A closed cam box with a tool-changing arm hangs in front of a tool magazine's cast body. This piece carries the box's two upper feet.

Origin: the left body bolt, on its pad's face; x right, z up, depth forward.

- Body: M16 bolts at x 0 and 782, z 0, on flat pads 80 and 96 mm wide and 68 mm high. The right pad also has a Ø8 dowel hole at x 807, z 0.
- Cam box: flat feet at depth 74, with M16 screws from the front at x -39 and 531, z 43.
- The box must shift at least 6 mm up or down on the body for alignment.
- Load: the box with arm, oil and two tools is estimated at 330 kg, centred about 130 mm in front of its feet. Half the weight, 1.6 kN, comes here, with a forward pull of 330 x 9.81 x 0.13/0.318 = 1.3 kN.
- A Ø5 cable must run along it, out of sight from the front and held every 150 mm.
- A gearbox begins 110 mm above the bolts.
- Coolant mist and chips.
- 300 a year.

The two seats lie 74 mm apart in depth and are offset in height, so the piece is a base and a rail joined by a shelf. Sand casting in GJL-300 gives all three at once, and milling is left for the seats and bolt faces.

- The base is 18 mm thick under its bolts. Its upright slots, 54 x 21 mm, give an M16 bolt about 18 mm each way. A notch in its right end, 11 mm deep and 46 mm high, leaves the pad's dowel hole open over the same travel.
- The rail is 25 mm thick at its parting line and, with its draft, 24 mm at the feet's screws. It is threaded right through, so they engage for 1.5 diameters.
- The shelf is 24 mm thick and joins the rail's lower edge. Above it stays a channel, hidden by the rail, where three tapped holes 140 mm apart take cable clips. A fourth is behind the rail's left end.
- The shelf stops short of the left body bolt. A Ø36 opening in the rail lets that bolt and its 30 mm washer through.
- At the right, where the base runs on alone to its bolt, a 22 mm gusset ties rail and base.

CAD program (build123d, mm):

```python
"""Upper bracket.

The brief's origin, the left body bolt on its pad's face, lies at (-411, -6, -86). x is right and z up as there, but y runs backward, against the brief's depth.
"""

from functools import cache
from math import radians, tan
from build123d import *

UP = (0, 0, 1)
DOWN = (0, 0, -1)
RIGHT = (1, 0, 0)
FRONT = (0, -1, 0)
BACK = (0, 1, 0)
ORIGIN, CUT = (0, 0, 0), Mode.SUBTRACT


def corners(width, height, centre=(0, 0)):
    return [(centre[0] + i * width / 2, centre[1] + j * height / 2) for j in (1, -1) for i in (-1, 1)]


PITCH = {3: 0.5, 4: 0.7, 5: 0.8, 6: 1, 8: 1.25, 10: 1.5, 12: 1.75, 16: 2, 20: 2.5}
DRAFT = 1.5
STOCK = 4
ROOT_R = 4
SLOPE = tan(radians(DRAFT))
PAD_HEIGHT, BASE_Y, RAIL_Y = 6, -24, (-80, -55)
BASE_X, RAIL_X, WEB_X = (-448, 400), (-504, 178), (-385, 156)
UPPER_BASE_Z, UPPER_RAIL_Z, UPPER_SLOT_Z = (-135, -37), (-99, -2), -87
BRACKET_SLOTS_X, BRACKET_SLOT, BRACKET_NOTCH, BOLT_SEAT_X = (-411, 371), (54, 21), (11, 46, 8), -390  # notch: depth, width, radius
UPPER_PARTING = -87
BOLT_WAY_D = 36
BRACKET_BOLTS = [(BRACKET_SLOTS_X[0], -86), (BRACKET_SLOTS_X[1], -86), (BRACKET_SLOTS_X[0], -272), (BRACKET_SLOTS_X[1], -280)]
FOOT_BOLTS = corners(570, 318, (-165, -202))
BRACKET_WEB, BRACKET_CLIPS_X, BRACKET_CLIP_Y = 24, (-340, -200, -60), -38
BRACKET_CLIPS, RAIL_CLIP, RAIL_CLIP_SPOT = [(x, BRACKET_CLIP_Y, UPPER_RAIL_Z[0] + BRACKET_WEB) for x in BRACKET_CLIPS_X], (-468, -82), (30, 2)
CLIP_TAP = (4, 9)


def facing(at, way):
    """A place whose z axis points this way."""
    return Plane(at, x_dir=RIGHT if abs(way[0]) < 1e-6 else BACK if abs(way[1]) < 1e-6 else UP, z_dir=way).location


def facings(points, way):
    """Places at these points; way is one for all, or a list with one for each."""
    return Locations(*map(facing, points, way if isinstance(way, list) else [way] * len(points)))


def on_y(y, points, centre=(0, 0)):
    return [(centre[0] + x, y, centre[1] + z) for x, z in points]


def elevation(y):
    """A sketch plane in x and z; it extrudes toward the front."""
    return Plane.XZ.offset(-y)


def panel(u, v, radius=0, mode=Mode.ADD):
    with Locations((sum(u) / 2, sum(v) / 2)):
        if radius:
            RectangleRounded(u[1] - u[0], v[1] - v[0], radius, mode=mode)
        else:
            Rectangle(u[1] - u[0], v[1] - v[0], mode=mode)


def outline(*points, mode=Mode.ADD):
    turning = sum(a[0] * b[1] - b[0] * a[1] for a, b in zip(points, points[1:] + points[:1]))
    Polygon(*(points if turning > 0 else points[::-1]), align=None, mode=mode)


def block(x, y, z, mode=Mode.ADD):
    with Locations((sum(x) / 2, sum(y) / 2, sum(z) / 2)):
        Box(x[1] - x[0], y[1] - y[0], z[1] - z[0], mode=mode)


def bosses(points, way, d, length, mode=Mode.ADD):
    with facings(points, way):
        Cylinder(d / 2, length, align=(Align.CENTER, Align.CENTER, Align.MIN), mode=mode)


def holes(points, way, d, depth):
    bosses(points, way, d, depth, CUT)


def turned(profile, points=(ORIGIN,), way=UP, mode=Mode.ADD):
    """Revolves (radius, height) corners, with an edge radius as third number, about an axis at each point."""
    with BuildPart(mode=Mode.PRIVATE) as round_body:
        with BuildSketch(Plane.XZ) as section:
            outline(*[p[:2] for p in profile])
            for r, z, radius in (p for p in profile if len(p) == 3):
                fillet(section.vertices().sort_by_distance((r, z, 0))[0], radius)
        revolve(axis=Axis.Z)
    with facings(points, way):
        add(round_body.part, mode=mode)


def steps(start, *lengths, bore=0, lead=0, edge=0):
    """The profile of a stepped round: (diameter, end) after (diameter, end), with a lead-in at both ends and a chamfer on each shoulder's edge."""
    profile = []
    for d, end in lengths:
        profile += [(d / 2, profile[-1][1] if profile else start), (d / 2, end)]
    (r0, z0), (r1, z1) = profile[0], profile[-1]
    for k in range(len(profile) - 3, 0, -2):
        (before, z), (after, _) = profile[k:k + 2]
        if edge and after - before >= 2 * edge:
            profile[k + 1:k + 2] = [(after - edge, z), (after, z + edge)]
        elif edge and before - after >= 2 * edge:
            profile[k:k + 1] = [(before, z - edge), (before - edge, z)]
    if lead:
        profile = [(r0 - lead, z0), (r0, z0 + lead), *profile[1:-1], (r1, z1 - lead), (r1 - lead, z1)]
    return [(bore / 2, z0), *profile, (bore / 2, z1)]


def tapped(points, way, d, depth, pitch=None):
    pitch = pitch or PITCH[d]
    turned(steps(0, (d, depth), (round(d - pitch, 1), depth + 2.5 * pitch)), points, way, CUT)


def cast_bar(x, parting, *sections, roots=()):
    """Sections in y and z, run along x between ends that lean in from the parting; roots: corners to fillet."""
    with BuildPart(mode=Mode.PRIVATE) as bar:
        with BuildSketch(Plane.YZ.offset(x[0])) as section:
            for points in sections:
                outline(*points)
            for corner in roots:
                fillet(section.vertices().sort_by_distance(corner)[0], ROOT_R)
        extrude(amount=x[1] - x[0])
        with BuildSketch(elevation(0)):
            outline(*[(end + side * SLOPE * abs(dz), parting + side * dz) for end, side in zip(x, (1, -1)) for dz in (-200, 0, 200)])
        extrude(amount=100, mode=Mode.INTERSECT)
    add(bar.part)


def bracket_casting(base_z, rail_z, parting, web, gusset):
    """Base, web and rail of a cam box bracket."""
    base, rail = ([(face + side * SLOPE * abs(z - parting), z) for face, side in zip(y, (1, -1)) for z in (span[0], parting, span[1])[::side]]
                  for y, span in (((BASE_Y - STOCK, STOCK + 1 - PAD_HEIGHT), base_z), ((RAIL_Y[0] - STOCK - 2, RAIL_Y[1]), rail_z)))
    with BuildPart() as casting:
        cast_bar(BASE_X, parting, base)
        cast_bar(RAIL_X, parting, rail)
        cast_bar((WEB_X[0], WEB_X[1] + 10), parting, base, rail, web, roots=[corner for corner in web if corner[1] not in rail_z or corner[0] == BASE_Y])
        cast_bar((WEB_X[1], RAIL_X[1]), parting, gusset)
    return casting.part


def machine_bracket(base_z, rail_z, slot_z, foot_bolts):
    depth, width, radius = BRACKET_NOTCH
    block(BASE_X, (-PAD_HEIGHT, 0), base_z, CUT)
    block(RAIL_X, (RAIL_Y[0] - 10, RAIL_Y[0]), rail_z, CUT)
    for x in ((BASE_X[0], BOLT_SEAT_X), (RAIL_X[1], BASE_X[1])):
        block(x, (BASE_Y - 10, BASE_Y), base_z, CUT)
    with BuildSketch(elevation(-PAD_HEIGHT), mode=Mode.PRIVATE) as slots:
        panel((BASE_X[1] - depth, BASE_X[1] + depth), (slot_z - width / 2, slot_z + width / 2), radius)
        with Locations(*[(x, slot_z) for x in BRACKET_SLOTS_X]):
            SlotOverall(*BRACKET_SLOT, rotation=90)
    extrude(slots.sketch, -PAD_HEIGHT - BASE_Y, mode=CUT)
    holes(on_y(RAIL_Y[0], foot_bolts), BACK, 16, RAIL_Y[1] - RAIL_Y[0])


@cache
def upper_bracket_casting():
    (edge, _), (front, back), (low, high) = UPPER_RAIL_Z, RAIL_Y, UPPER_BASE_Z
    return bracket_casting(UPPER_BASE_Z, UPPER_RAIL_Z, UPPER_PARTING, [(back - 2, edge), (BASE_Y, edge), (BASE_Y, edge + BRACKET_WEB), (back - 2, edge + BRACKET_WEB)],
                           [(front + 8, edge), (BASE_Y, low + 2), (BASE_Y, high), (back - 5, high)])


@cache
def make_upper_bracket():
    with BuildPart() as bracket:
        add(upper_bracket_casting())
        machine_bracket(UPPER_BASE_Z, UPPER_RAIL_Z, UPPER_SLOT_Z, FOOT_BOLTS[:2])
        holes(on_y(RAIL_Y[0], BRACKET_BOLTS[:1]), BACK, BOLT_WAY_D, RAIL_Y[1] - RAIL_Y[0])
        tapped(BRACKET_CLIPS, DOWN, *CLIP_TAP)
        holes(on_y(RAIL_Y[1], [RAIL_CLIP]), FRONT, *RAIL_CLIP_SPOT)
        tapped(on_y(RAIL_Y[1] - RAIL_CLIP_SPOT[1], [RAIL_CLIP]), FRONT, *CLIP_TAP)
    return bracket.part


result = make_upper_bracket()
```
